A robot's wrist housing has an opening on one side, through which a fitter reaches plugs and the reducer's screws. This part closes it.

Datum: wrist axis, on the housing's flat side face.
- The opening is round at the back, 29.5 mm in radius about the axis, and runs straight forward to 33 mm ahead.
- The housing's own edge is 36.5 mm from the axis at the back and sides. Its face carries on forward well past the opening.
- Five M2.5 threads: 33 mm behind the axis, 33 mm to either side of it, and 37 mm ahead at ±24 mm.
- It carries no load except knocks. It is bedded in liquid gasket and must meet IP65.
- It should come off with one small key. 60 a year.

Nothing here needs depth, so a flat plate does the job: 6061-T6, 2 mm thick, laser-cut with its holes in one pass.

The outline follows the housing's edge at 36.5 mm radius, so nothing stands out to catch. That leaves a 7 mm land for the gasket round the back and sides. At the front the plate runs on to 42 mm, 9 mm past the opening, because the two front screws sit there and need sealant on both sides. The front corners are rounded to 4 mm.

Five plain 2.9 mm holes take M2.5 button head screws. Their heads lie on the surface, since 2 mm of plate is too thin to counterbore. The liquid gasket fills small gaps, so the cut plate needs no machining of its face.

The model, in build123d:

```python
"""Wrist lid."""

import math
from build123d import *

CLEAR = {2: 2.4, 2.5: 2.9, 3: 3.4, 4: 4.5, 5: 5.5, 6: 6.6, 8: 9}
WRIST_R = 36.5
WRIST_LID_SCREWS = [(-33, 0), (0, 33), (0, -33), (37, 24), (37, -24)]
XY = Plane.XY


def outline(*corners):
    """A face through corners (x, y); a third number rounds the corner, or chamfers it if negative."""
    points, runs = [Vector(*c[:2]) for c in corners], []
    for k, corner in enumerate(corners):
        here, size = points[k], corner[2] if len(corner) > 2 else 0
        back, on = (points[k - 1] - here).normalized(), (points[(k + 1) % len(points)] - here).normalized()
        half = math.radians(back.get_angle(on)) / 2
        leg = size / math.tan(half) if size > 0 else -size
        crown = [here + (back + on).normalized() * (size / math.sin(half) - size)] if size > 0 else []
        runs.append([here + back * leg, *crown, here + on * leg] if size else [here])
    edges = []
    for run, following in zip(runs, runs[1:] + runs[:1]):
        if len(run) > 1:
            edges.append(Edge.make_three_point_arc(*run) if len(run) == 3 else Edge.make_line(*run))
        if (following[0] - run[-1]).length > 1e-6:
            edges.append(Edge.make_line(run[-1], following[0]))
    return Face(Wire(edges))


def mirrored(*corners):
    """An outline that is symmetric about the x axis, from its upper half."""
    return outline(*corners, *[(c[0], -c[1], *c[2:]) for c in reversed(corners)])


def disc(d, at=(0, 0)):
    return Face(Wire.make_circle(d / 2, Plane(origin=(*at, 0))))


def pad(faces, start, end, on=XY, mode=Mode.ADD):
    """Extrudes one face or several from one height on a plane to another."""
    faces = faces if isinstance(faces, list) else [faces]
    extrude([on.offset(start) * face for face in faces], amount=abs(end - start), dir=on.z_dir * math.copysign(1, end - start), mode=mode)


def pocket(faces, start, end, on=XY):
    pad(faces, start, end, on, Mode.SUBTRACT)


def holes(points, d, start, end, on=XY):
    pocket([disc(d, at) for at in points], start, end, on)


with BuildPart() as lid:
    pad(mirrored((-WRIST_R, WRIST_R, WRIST_R), (42, WRIST_R, 4)), 0, 2)
    holes(WRIST_LID_SCREWS, CLEAR[2.5], 0, 2)

result = lid.part
```
